Technicians take a prosthetic hand off its wrist for repair, and this plug is the hand's half of that connection. All positions are from the plug's inner end face.

The wrist's socket is 32 mm in bore and 12 mm deep. Eight 4 mm balls, evenly spaced, are pushed inward at 7 mm until their centres lie on a 34.6 mm circle. A 3 mm pin stands 7 mm out of the socket's floor, 11 mm off the axis and midway between two balls. The hand's base plate, 48 mm across, bolts on at 29 mm with three M3 cap screws on a 38.6 mm circle, heads toward the wrist.

A contact bushing, 12 mm across and 11 mm long with a 14 mm flange on the hand side, sits in the middle, and its leads go on to the hand. The connection sees 2.5 N m of twist, about 3.5 N m of bending and 38 N of pull. Build 100 a year.

Balls, pin and bushing are all placed from one axis, so the plug is turned from 7075-T6 and then drilled. It is 31.94 mm across, which slides into the 32 mm socket, and the 12 mm of engagement takes the bending.

The balls sit in eight drilled holes of 3 mm. A 4 mm ball rests on such a hole's rim and sinks in 0.7 mm, which holds the hand against the pull and needs no formed groove.

Twist goes to the pin instead: 2.5 N m / 11 mm = 227 N. Its hole is 3.1 mm wide with a 5 mm countersink, so the pin finds its way in. The plug can then seat only where balls and holes line up.

Behind the bushing the plug is bored out to 27 mm for the leads, leaving a 2.5 mm wall. A flange, 46 mm across and 3.6 mm thick, carries the three screws, whose heads clear the plug's side.

CAD program (CadQuery, mm):

```python
"""Hand coupling. Its inner end face lies at z = 6, and z rises toward the hand."""

import math
import cadquery as cq

WRIST_X = 305
SHELL_END = 300
CLEAR = {2: 2.4, 2.5: 2.9, 3: 3.4}
BALLS = 8
BALL_Z = 13
PLUG_Z = 6
INDEX_R = 11
INDEX_ANGLE = 67.5
PLATFORM_X0 = 30
COUPLING_BOLTS = 19.3
COUPLING_ANGLE = 50


def polar(r, angle):
    return r * math.cos(math.radians(angle)), r * math.sin(math.radians(angle))


def circle_of(r, count, first=0):
    return [polar(r, first + k * 360 / count) for k in range(count)]


def turned(points):
    """Revolves an outline of (radius, z) about z."""
    return cq.Workplane("XZ").polyline(points).close().revolve(360, (0, 0, 0), (0, 1, 0))


def boss(at, along, d, length):
    return cq.Workplane(cq.Plane(origin=at, normal=along)).circle(d / 2).extrude(length)


BALL_SEAT, COUPLING_FLANGE, COUPLING_Z = 3, 3.6, WRIST_X - SHELL_END + PLATFORM_X0
COUPLING_PROFILE = [
    (6, PLUG_Z),
    (15.97 - 0.8, PLUG_Z),
    (15.97, PLUG_Z + 0.8),
    (15.97, COUPLING_Z - COUPLING_FLANGE),
    (23, COUPLING_Z - COUPLING_FLANGE),
    (23, COUPLING_Z),
    (13.5, COUPLING_Z),
    (13.5, 17),
    (6 + 0.3, 17),
    (6, 17 - 0.3),
]

plug = turned(COUPLING_PROFILE)
for x, y in circle_of(13.5, BALLS):
    plug = plug.cut(boss((x, y, BALL_Z), (x, y, 0), BALL_SEAT, 5))

plug = (
    plug.faces("<Z")
    .workplane(origin=(*polar(INDEX_R, INDEX_ANGLE), PLUG_Z))
    .cskHole(2 * 1.55, 2 * 2.5, 90, depth=12)
)
plug = (
    plug.copyWorkplane(cq.Workplane("XY", origin=(0, 0, COUPLING_Z)))
    .pushPoints(circle_of(COUPLING_BOLTS, 3, COUPLING_ANGLE + 90))
    .hole(CLEAR[3])
)

result = plug
```
